- A small support wheel at the rear edge of a robot's mop plate. It keeps the plate at its height and rolls on the floor that has just been mopped.
- Datum: its axle, a fixed 2 mm stainless pin, 4.5 mm above the floor.
- It sits in a slot 7.1 mm wide. The slot's front wall is 5.5 mm ahead of the axle and its roof 5.1 mm above.
- Load: 16 N if both drive wheels lose the floor; little otherwise.
- Speed: 0.3 m/s, some 640 rpm.
- Always wet, with detergent and hair, and never greased.
- 150,000 a year.

A wet, ungreased wheel on a stainless pin suits acetal, which barely swells in water and slides on steel. At this size it is a simple injection moulding, parted at its crown.

- The axle's height sets the diameter at 9 mm. That leaves 1 mm to the slot's front wall and 0.6 to its roof.
- It is 6 mm wide, so about 0.55 mm stays free on each side for water and lint to pass.
- The tread is crowned by 0.3 mm in radius and rounded at its edges, so that these do not cut a line into soft floors when the robot turns. The crown is one arc of 15 mm radius, which falls by 3² / (2 x 15) = 0.3 mm toward each face. Two plain cones with the same fall would slope by 5.7 degrees and meet in a ridge, just where the mould parts, and the wheel would run on this ridge and could mark a soft floor with it. For the same reason, no flash may be left standing on the tread.
- The bore is cored from both faces, from 2.2 mm down to 2.14 in the middle; the wheel has room to turn on the pin even when wet.
- At 16 N the pressure on the pin is 16 / (2 x 6) = 1.3 MPa as an average over the width.
- The body is left solid: between bore and tread there are only 3.4 mm.

The model, in FreeCAD:

```python
"""Mop roller. Its axle stands upright here, along z, with z = 0 at the middle of its width."""

import math

import FreeCAD as App
import Part
from FreeCAD import Vector

DRAFT = 0.6  # degrees a side on hidden walls
MOP_ROLLER_D = 9


def arc(x, z, radius, start, end):
    """An arc in the xz plane about (x, z), between two angles in radians."""
    points = [Vector(x + radius * math.cos(a), 0, z + radius * math.sin(a))
              for a in (start, (start + end) / 2, end)]
    return Part.Arc(*points).toShape()


def line(start, end):
    return Part.LineSegment(start, end).toShape()


r = MOP_ROLLER_D / 2
lean = math.atan2(0.15 + 0.275, 3)  # of the tread's flanks from upright

# the tread's 15 mm arc rounds the middle corner down to r, so no ridge runs on the floor; no flash may stand there
tread = arc(r + 0.15 - 15 / math.cos(lean), 0, 15, -lean, lean)
rim = r - 0.275 - math.tan((math.pi / 2 - lean) / 2)  # centre of the 1 mm edge rounding
lower = arc(rim, -2, 1, -math.pi / 2, -lean)
upper = arc(rim, 2, 1, lean, math.pi / 2)

bottom, top = Vector(0, 0, -3), Vector(0, 0, 3)
profile = Part.Wire([
    line(bottom, Vector(rim, 0, -3)),
    lower,
    line(lower.Vertexes[-1].Point, tread.Vertexes[0].Point),
    tread,
    line(tread.Vertexes[-1].Point, upper.Vertexes[0].Point),
    upper,
    line(Vector(rim, 0, 3), top),
    line(top, bottom),
])
roller = Part.Face(profile).revolve(Vector(0, 0, 0), Vector(0, 0, 1), 360)

for side in (-1, 1):
    hole = Part.makeCone(2.2 / 2, 2.2 / 2 - 3 * math.tan(math.radians(DRAFT)), 3,
                         Vector(0, 0, side * 3), Vector(0, 0, -side))
    roller = roller.cut(hole)

result = roller
Part.show(result)
```
